The left hip drive of a walking aid needs a firm link to the padded belt beside it. From the hip axis, u runs along the drive's neck, v square to it (up and forward), and w inboard from the drive's inner face.

- Neck: 24 x 16 with 6 mm corners, its axis at w = -11. It ends at u = 79, where a 20 x 12 tube carries on.
- A separate outer clamp half, 26 x 42, spans u 56 to 82. Two 2.9 mm screws join it at u = 69, v = ±16.2.
- The belt's flap takes three 5 mm posts at (47, 26, 21), (68, 37, 28) and (125, 20, 49). Its surface leans out 17 degrees at the bottom and curves rearward at about 100 mm radius.
- Worst load: 61 N at the neck in any direction.
- Worn outdoors; 600 a year.

The posts lie up to 49 mm inboard and well above the neck, so the part is an arm between a half clamp and a curved plate. That shape is costly to mill and simple to mould, and PA6-GF30 is stiff enough. With 61 N on a lever of about 60 mm, the arm's root carries 3.7 N m. As a box of about 30 x 32 mm with 2.4 mm walls it sees under 2 MPa, so stiffness and mouldable walls set the size, not strength.

The arm climbs 20 degrees as it runs inboard, and I let the mould open along that same line. The hollow opens toward the flap, and the clamp's saddle is flared on its lower side so that it releases too. The plate is 3 mm thick, follows the flap's curve and has three 5.1 mm holes, drilled in a jig.

The saddle closes in behind the neck's end, from 24 mm to the tube's width, and so can't slide toward the hip. Pockets beside the screws keep the block's walls even.

The part in CadQuery (millimetres):

```python
"""Belt bracket left. x and y are the brief's u and v; z runs outboard from the drive's inner face, so z = -w."""

import math
import cadquery as cq


def sin(a):
    return math.sin(math.radians(a))


def cos(a):
    return math.cos(math.radians(a))


def tan(a):
    return math.tan(math.radians(a))


HIP_Z, HIP_X = 346, 194  # hip axis; inboard face of each drum
TUBE_SLOPE = 34
TUBE_W = 12
TUBE_H = 20
TUBE_R = 4.5
NECK_Z = 11
NECK_WALL = 2
NECK_END = 79
NECK_R = 6
CLAMP_X = (56, 82)
CLAMP_HALF = 21
CLAMP_GAP = 0.2
CLAMP_SCREW_Y = 16.2
ARM_LEAN, ARM_UNDER, ARM_WALL, GATE_LAND = 20, -7, 2.4, 0.6 - CLAMP_HALF  # the arm climbs as it runs inboard, and leaves its mould that way
ARM_ROWS = [(0, 56, 82, 0, 3, 3), (-8, 55.3, 85, 1.5, 3.5, 3.6), (-18, 54.4, 93, 5, 4.2, 7.5), (-30, 53.4, 107, 11, 5, 17), (-42, 52.6, 118, 16, 5.6, 26), (-58, 51.8, 127, 20, 6.2, 32)]  # z, x from and to, slope of the rear side, two radii
PLATE, PLATE_T = [(58, -12), (57, 9), (43, 11, 7), (43, 34, 12), (88, 32.5, 40), (137, 10, 6), (137, -12)], 3  # seen along the arm
CLOTH = 3
BAND_T = 1.5
BELT_X = 159.5
BELT_LOW = 452
SIDE_Y = -16
FLAP_FLARE = 17


def handed(p):
    """The same pattern, cut and formed for the other side."""
    return dict(ahead=p["behind"], behind=p["ahead"])


WING_FLAT = 24
WING_R = 88
WING_BACK_R = 103
FLAP_POSTS, FLAP_POST = [(-8.5, -60.5), (-19.5, -39), (-79, -16)], 5  # binding posts
FLAP = dict(ahead=[WING_FLAT, (WING_R - CLOTH, 20), 8], behind=[WING_FLAT, (WING_BACK_R - CLOTH, 39), 8])


def outline(rows, z=0):
    """A closed wire at z from corners (x, y) or (x, y, radius)."""
    face = cq.Face.makeFromWires(cq.Wire.makePolygon([cq.Vector(r[0], r[1], z) for r in rows], close=True))
    for r in rows:
        if len(r) > 2:
            corner = cq.Vector(r[0], r[1], z)
            nearest = min(face.Vertices(), key=lambda v: (v.Center() - corner).Length)
            face = face.fillet2D(r[2], [nearest])
    return face.outerWire()


def run_length(run):
    return run[0] * math.radians(abs(run[1])) if isinstance(run, tuple) else run


def along(p, s, inward=0):
    """The place on a formed pattern at s: x along it, y toward its inside, z across."""
    way, left, place = math.copysign(1, s), abs(s), cq.Location()
    for run in [*p["ahead" if s >= 0 else "behind"], math.inf]:
        step = min(left, run_length(run))
        turn = math.degrees(step / run[0]) if isinstance(run, tuple) else 0
        if turn:
            side = math.copysign(1, run[1])
            place = place * cq.Location((way * run[0] * sin(turn), side * run[0] * (1 - cos(turn)), 0), (0, 0, 1), way * side * turn)
        else:
            place = place * cq.Location((way * step, 0, 0))
        left -= step
    return place * cq.Location((0, inward, 0))


def joints_of(p):
    """The s of every place where a pattern's runs meet."""
    return sorted(way * sum(map(run_length, p[key][:k + 1])) for way, key in ((1, "ahead"), (-1, "behind")) for k in range(len(p[key]) - 1))


def wall_of(p, s0, s1, near, far):
    """The formed wall of a pattern from s0 to s1, uncut in height, between two distances inward of its middle."""
    def point(s, inward):
        return cq.Vector(*along(p, s, inward).toTuple()[0])

    stops = [s0, *(s for s in joints_of(p) if s0 < s < s1), s1]
    sides = []
    for inward in (near, far):
        side = []
        for a, b in zip(stops, stops[1:]):
            u, m, v = (point(s, inward) for s in (a, (a + b) / 2, b))
            straight = ((u + v) * 0.5 - m).Length < 1e-6
            side.append(cq.Edge.makeLine(u, v) if straight else cq.Edge.makeThreePointArc(u, m, v))
        sides.append(side)
    start, end = (cq.Edge.makeLine(point(s, near), point(s, far)) for s in (s0, s1))
    wire = cq.Wire.assembleEdges([*sides[0], end, *sides[1][::-1], start])
    return cq.Solid.extrudeLinear(wire, [], cq.Vector(0, 0, 400)).moved(cq.Location((0, 0, -200)))


UP_THE_TUBE = (0, -cos(TUBE_SLOPE), sin(TUBE_SLOPE))
REARWARD = cq.Location((0, 0, 0), (1, 0, 0), 90)  # a feature's z runs rearward, its y up


def drum(s):
    return cq.Location(cq.Plane((s * HIP_X, 0, HIP_Z), UP_THE_TUBE, (s, 0, 0)))


def wing(s):
    return cq.Location((s * (BELT_X - BAND_T - CLOTH / 2), SIDE_Y, BELT_LOW), (0, 0, 1), s * 90)


def flap(s):
    return wing(s) * cq.Location((0, CLOTH / 2, 0), (1, 0, 0), -FLAP_FLARE) * cq.Location((0, CLOTH / 2, 0))


NECK_HALF, NECK_T = TUBE_H / 2 + NECK_WALL, TUBE_W / 2 + NECK_WALL
CLAMP_SCREWS = [(sum(CLAMP_X) / 2, s * CLAMP_SCREW_Y) for s in (1, -1)]
SPLIT_Z = NECK_Z - CLAMP_GAP


def saddles(flare):
    """The ways for the drum's neck and for the tube behind it; a flare opens their lower side."""
    ways = []
    for w, t, r, to in ((2 * NECK_HALF + 0.3, 2 * NECK_T, NECK_R, NECK_END + 0.2), (TUBE_H + 0.6, TUBE_W + 0.6, TUBE_R, 90)):
        way = cq.Workplane().box(to, w, t, centered=(False, True, True)).edges("|X").fillet(r).translate((0, 0, NECK_Z))
        y, z = r - w / 2 - r * cos(flare), r - t / 2 - r * sin(flare)
        opening = (
            cq.Workplane("YZ", origin=(0, 0, NECK_Z))
            .polyline([(y, z), (0, z), (0, z + 9), (y - 9 * tan(flare), z + 9)])
            .close()
            .extrude(to)
        )
        ways += [way.val(), opening.val()]
    return ways


def cheek_pockets(z0, z1, lean, sides):
    """The block's cheeks are cored out from its split, on both sides of each screw."""
    mouths = [(sum(CLAMP_X) / 2 + s * 6.9, y, w) for s in (1, -1) for y, w in sides]
    pockets = []
    for x, y, w in mouths:
        sections = []
        for z, taper in ((z0, 0), (z1, 0.3)):
            a, b, mid = (8.2 - taper) / 2, (w - taper) / 2, y + (z0 - z) * tan(lean)
            sections.append(outline([(x - a, mid - b, 1), (x + a, mid - b, 1), (x + a, mid + b, 1), (x - a, mid + b, 1)], z))
        pockets.append(cq.Solid.makeLoft(sections))
    return pockets


def flap_post(s, k):
    """On the bracket's plate, with z pointing away from it."""
    along_it, z = FLAP_POSTS[k]
    return flap(s) * along(FLAP if s > 0 else handed(FLAP), s * along_it, -CLOTH / 2 - PLATE_T) * cq.Location((0, 0, z)) * REARWARD


def arm_top(z):
    return CLAMP_HALF - 0.5 + (SPLIT_Z - z) * tan(ARM_LEAN + 0.8)


def arm_under(z):
    return ARM_UNDER - z * tan(ARM_LEAN + 0.6)


def arm(wall=0):
    """The arm, or with a wall its hollow, which opens toward the flap."""
    sections = []
    for z, x0, x1, slope, front, rear in ARM_ROWS:
        low = ARM_UNDER + wall + 0.8 - z * tan(ARM_LEAN - 0.6) if wall else arm_under(z)
        x0, x1, high = x0 + wall, x1 - wall * (1 + slope / 15), arm_top(z) - wall
        sections.append(outline([(x0, low), (x1, low), (x1 - slope, high, rear - wall), (x0, high, front - wall)], z))
    return cq.Solid.makeLoft(sections)


def screw_slot(x, y, z):
    """Half of a screw's hole: a pin from each side of the mould, and the two meet half-way."""
    shift = SPLIT_Z / 2 * tan(ARM_LEAN)
    sections = []
    for level, way, grow in ((z, 1, 0.15), (SPLIT_Z / 2, -1, 0)):
        middle = (x, y + way * math.copysign(shift / 2, SPLIT_Z / 2 - z), level)
        sections.append(cq.Workplane("XY", origin=middle).slot2D(3.3 + shift + grow, 3.3 + grow, 90).val())
    return cq.Solid.makeLoft(sections)


def flap_side(near, far):
    return wall_of(handed(FLAP), -110, 220, near, far).moved(drum(-1).inverse * flap(-1))


def above(origin, normal):
    """All that lies on the side of a plane to which its normal points."""
    return cq.Workplane(cq.Plane(origin, (1, 0, 0), normal)).rect(400, 400).extrude(200)


def bracket_moulding():
    """The inner half of the block, and a hollow arm that spreads into a plate on the left hip flap."""
    plate = cq.Solid.extrudeLinear(outline(PLATE), [], cq.Vector(0, 90 * sin(ARM_LEAN), -90 * cos(ARM_LEAN)))
    part = (
        cq.Workplane(obj=plate)
        .intersect(flap_side(-CLOTH / 2 - PLATE_T, 0))
        .intersect(above((0, ARM_UNDER, 0), (0, 1, tan(ARM_LEAN + 0.6))))
        .union(arm())
        .cut(flap_side(-CLOTH / 2, 60))
        .cut(arm(ARM_WALL))
    )
    sections = []
    for z, inset in ((0, 0), (SPLIT_Z, 0.15)):
        x0, x1 = CLAMP_X[0] + inset, CLAMP_X[1] - inset
        sections.append(outline([(x0, -CLAMP_HALF, 3), (x1, -CLAMP_HALF, 3), (x1, arm_top(z), 3), (x0, arm_top(z), 3)], z))
    part = part.union(cq.Solid.makeLoft(sections))
    hollows = saddles(ARM_LEAN + 1) + cheek_pockets(NECK_Z, ARM_WALL, ARM_LEAN, ((-17.2, 4), (15.8, 5.4)))
    part = part.newObject([part.val().cut(*hollows)])
    for at in CLAMP_SCREWS:
        for z in (0, SPLIT_Z):
            part = part.cut(screw_slot(*at, z))
    return part.intersect(above((0, GATE_LAND, 0), (0, cos(ARM_LEAN + 1), sin(ARM_LEAN + 1))))


def post_holes():
    return [drum(-1).inverse * flap_post(-1, k) for k in range(len(FLAP_POSTS))]


def make_belt_bracket_left():
    part = bracket_moulding()
    hole = cq.Solid.makeCylinder((FLAP_POST + 0.1) / 2, PLATE_T + 1.5, cq.Vector(0, 0, -PLATE_T - 1))
    for place in post_holes():
        part = part.cut(hole.moved(place))
    return part


result = make_belt_bracket_left()
```
